Please design the toothed sheet for a hybrid stepper's rotor. Sheets are stacked into four cups, each 8 mm long, with ring magnets of 32 mm outside diameter between paired cups. Paired cups must stand half a tooth apart, and we would like all four to come from one die.

From the shaft's axis: the stator bore is 35, with teeth at a 7.2 degree pitch and 1.35 gaps, and the air gap is 0.07. The shaft's seat is knurled and 10.55 across its crests, with a keyway 3 wide whose floor is at radius 4.15. Each cup has to hold together before it goes on the shaft. The last sheet of each cup is a separate part, which will be made to suit this one.

The rotor gives 2 N m and turns at up to 2,000 rpm. Quantity: 1.2 million a year.

Fifty teeth follow from the stator's 7.2 degree pitch, and the 0.07 gap sets the outside at 34.86, once the teeth are ground on the shaft. Gaps between the teeth are 1.35 wide, like the stator's, and 0.7 deep. The sheet is M400-50A, 0.5 thick, stamped in a progressive die.

The key does the clocking. It sits 1.8 degrees, a quarter of a tooth, from the nearest tooth's centre. Turn a cup over and its teeth move by 3.6 degrees, half a tooth, so one die serves all four cups. The key's inner face is at radius 4.25, 0.1 above the keyway's floor.

Four half-sheared dimples, 2.5 across and 0.25 high, lock each sheet into the next with 0.02 of grip, so a cup leaves the die in one piece. They lie on a radius of 12, in solid metal between bore and teeth. The 10.5 bore presses on the 10.55 seat.

The model, in CadQuery:

```python
"""Rotor lamination."""

import cadquery as cq

SHEET = 0.5
BORE_D = 35
TEETH = 50
TOOTH_GAP = 1.35
GAP_DEPTH = 0.7
TOOTH_ANGLE = 360 / TEETH
AIR_GAP = 0.07
ROTOR_D = BORE_D - 2 * AIR_GAP
ROTOR_BORE = 10.5
KEY_W, KEY_R, KEY_OFFSET = 3, 4.25, TOOTH_ANGLE / 4  # a cup that is turned over on its key stands half a tooth from the others
DIMPLES, DIMPLE_R, DIMPLE_D, DIMPLE_H, DIMPLE_GRIP = 4, 12, 2.5, 0.25, 0.02
pierced = False

key = cq.Workplane("XY", origin=(KEY_R, 0, 0)).box(2, KEY_W, SHEET, centered=(False, True, False))
gaps = (
    cq.Workplane("XY")
    .polarArray(ROTOR_D / 2, KEY_OFFSET + TOOTH_ANGLE / 2, 360, TEETH)
    .slot2D(2 * GAP_DEPTH, TOOTH_GAP)
    .extrude(SHEET)
)
dimples = (
    cq.Workplane("XY")
    .polarArray(DIMPLE_R, 45, 360, DIMPLES)
    .circle(DIMPLE_D / 2)
    .extrude(SHEET if pierced else DIMPLE_H)
)

sheet = (
    cq.Workplane("XY")
    .circle(ROTOR_D / 2)
    .circle(ROTOR_BORE / 2)
    .extrude(SHEET)
    .union(key)
    .cut(gaps)
    .cut(dimples)
)
if not pierced:
    sheet = sheet.union(
        cq.Workplane("XY")
        .workplane(offset=SHEET)
        .polarArray(DIMPLE_R, 45, 360, DIMPLES)
        .circle((DIMPLE_D + DIMPLE_GRIP) / 2)
        .extrude(DIMPLE_H)
    )

result = sheet
```
